A turning rack of open vials runs over a drive unit. This cover is the deck between them and must shed spills of water and alcohol. 150 a year.

Datum: rack axis on the bench; x right, y rear, z up. The rack's lowest points pass at z = 90.5.
- Base: lips with outer faces at x = ±128.5, M4 nuts at y = -110 and 155, z = 31; front and rear faces at y = -153 and 198.
- A 36 mm bearing housing rises on the axis, with a foam collar on the deck.
- A lift rises through the deck, filling x = -85 to 58, y = 127 to 189. Its hood stands on a 5 mm wide foam band centred on the outline x = -92 to 66, y = 122.5 to 194.5.
- Two cups, M3 from below: (114.8, 74 and 92), (117.7, 105.6 and 117.6).
- M12 socket in the rear wall: x = 100, z = 56.
- A 10 mm hole plug at (0, -127).

The deck must be closed at its edges and needs many accurate holes, which suits one laser-cut blank, folded and powder-coated. It is 5052 aluminium, 1.5 mm thick, so the outside is 260 × 355 mm over the given base.

The deck's top lies at z = 89, 1.5 mm under the rack's lowest points. The walls come down to z = 18 and hide the joint with the base.

Front and rear walls wrap 12 mm round the corners and meet the side walls at a 0.5 mm seam. This keeps the seams off the corners and needs no welding. But folding alone leaves the deck open at its four corners: there it ends 3 mm short of the side's outer face over a length of 12.5 mm, and the wrap stops at z = 85, 2.5 mm under the sheet. Spills would run in through these slots, so after coating the slots and the seams are filled with neutral-curing silicone sealant and wiped flush inside and out. It cures before the cover goes on its base, whose lips lie against the side walls.

The lift's opening is 153 × 67.5 mm. It clears the lift by at least 2.5 mm and still leaves at least 4 mm of deck under the 5 mm foam band. The housing's hole is 37 mm, 0.5 mm clear all round, and the collar covers that gap. Side holes are 4.5 mm for M4.

CAD program (FreeCAD, mm):

```python
"""Sampler cover."""

import math
import FreeCAD as App
import Part
from FreeCAD import Vector

CLEAR = {3: 3.4, 4: 4.5}
SKIN = 1.5


def polar(r, angle):
    return r * math.cos(math.radians(angle)), r * math.sin(math.radians(angle))


SOCKET_D = 12
COVER_W, COVER_Y, COVER_Z, DECK_Z = 260, (-155, 200), 18, 89
WRAP, SEAM = 12, 0.5
COVER_SCREWS, COVER_SCREW_Z = (-110, 155), 31
PLUG_AT, PLUG_HOLE = (0, -127), 10
SAMPLER_SOCKET = (100, 56)
HOUSING_D = 36
COLUMN_Y, ARM_REACH, SWING_POSE = 148, 128, 22.5
SWING_RINSE = 37
SWING_WASTE = 51
HOOD_X = (-92, 66)
HOOD_Y = (-25.5, 46.5)
CUP_OFFSET = 4.5
CUP_SCREWS = [(0, -9), (0, 9)]
WASTE_SCREWS = [(-5, -6), (-5, 6)]
CUP_PLACE, WASTE_PLACE = (Vector(dx, COLUMN_Y, DECK_Z) + Vector(*polar(ARM_REACH, SWING_POSE + swing - 90), 0) for swing, dx in ((SWING_RINSE, CUP_OFFSET), (SWING_WASTE, 0)))


def bore(d, depth, at, direction=Vector(0, 0, -1)):
    return Part.makeCylinder(d / 2, depth, at, direction)


def span(size, middle=0):
    return middle - size / 2, middle + size / 2


def folded(points, t):
    """The section of a bent sheet, from the four corners of its middle line."""
    a, b, c, d = points
    up, across = (b - a).normalize(), (c - b).normalize()

    def side(offset, r):
        start, end = a - across * offset, d + across * offset
        p, q = b + (up - across) * offset, c + (up + across) * offset
        k = r * (1 - math.sqrt(0.5))
        return [
            Part.LineSegment(start, p - up * r).toShape(),
            Part.Arc(p - up * r, p + (across - up) * k, p + across * r).toShape(),
            Part.LineSegment(p + across * r, q - across * r).toShape(),
            Part.Arc(q - across * r, q - (across + up) * k, q - up * r).toShape(),
            Part.LineSegment(q - up * r, end).toShape(),
        ]

    h = t / 2
    outer, inner = side(h, 2 * t), side(-h, t)
    first = Part.LineSegment(a + across * h, a - across * h).toShape()
    last = Part.LineSegment(d + across * h, d - across * h).toShape()
    return Part.Face(Part.Wire(outer + [last] + inner[::-1] + [first]))


def open_box(xs, ys, z0, z1):
    """A cover folded from one sheet; front and rear wrap round the corners, whose open tips and seams are filled with silicone after coating"""
    h, r = SKIN / 2, 2 * SKIN
    (x0, x1), (y0, y1) = (xs[0] + h, xs[1] - h), (ys[0] + h, ys[1] - h)

    x = xs[0] + r
    section = folded([Vector(x, y0, z0), Vector(x, y0, z1 - h), Vector(x, y1, z1 - h), Vector(x, y1, z0)], SKIN)
    sheet = section.extrude(Vector(xs[1] - xs[0] - 2 * r, 0, 0))

    y = ys[0] + WRAP + SEAM
    section = folded([Vector(x0, y, z0), Vector(x0, y, z1 - h), Vector(x1, y, z1 - h), Vector(x1, y, z0)], SKIN)
    parts = [section.extrude(Vector(0, ys[1] - ys[0] - 2 * (WRAP + SEAM), 0))]

    for y, end in ((y0, ys[0] + WRAP), (y1, ys[1] - WRAP)):
        section = folded([Vector(x0, end, z0), Vector(x0, y, z0), Vector(x1, y, z0), Vector(x1, end, z0)], SKIN)
        parts.append(section.extrude(Vector(0, 0, z1 - r - 1 - z0)))
    return sheet.multiFuse(parts).removeSplitter()


cover = open_box(span(COVER_W), COVER_Y, COVER_Z, DECK_Z)

x0, x1 = HOOD_X[0] + 2.5, HOOD_X[1] - 2.5
y0, y1 = COLUMN_Y + HOOD_Y[0] + SKIN, COLUMN_Y + HOOD_Y[1] - 3
opening = Part.makeBox(x1 - x0, y1 - y0, SKIN, Vector(x0, y0, DECK_Z - SKIN))
opening = opening.makeFillet(3, [e for e in opening.Edges if e.BoundBox.ZLength > SKIN / 2])

cuts = [opening]
for d, at in ((HOUSING_D + 1, (0, 0)), (PLUG_HOLE, PLUG_AT)):
    cuts.append(bore(d, SKIN, Vector(*at, DECK_Z)))
for place, screws in ((CUP_PLACE, CUP_SCREWS), (WASTE_PLACE, WASTE_SCREWS)):
    for screw in screws:
        cuts.append(bore(CLEAR[3], SKIN, place + Vector(*screw, 0)))
for y in COVER_SCREWS:
    cuts.append(bore(CLEAR[4], COVER_W, Vector(COVER_W / 2, y, COVER_SCREW_Z), Vector(-1, 0, 0)))
cuts.append(bore(SOCKET_D + 0.2, SKIN, Vector(SAMPLER_SOCKET[0], COVER_Y[1], SAMPLER_SOCKET[1]), Vector(0, -1, 0)))

result = cover.cut(cuts)
Part.show(result)
```
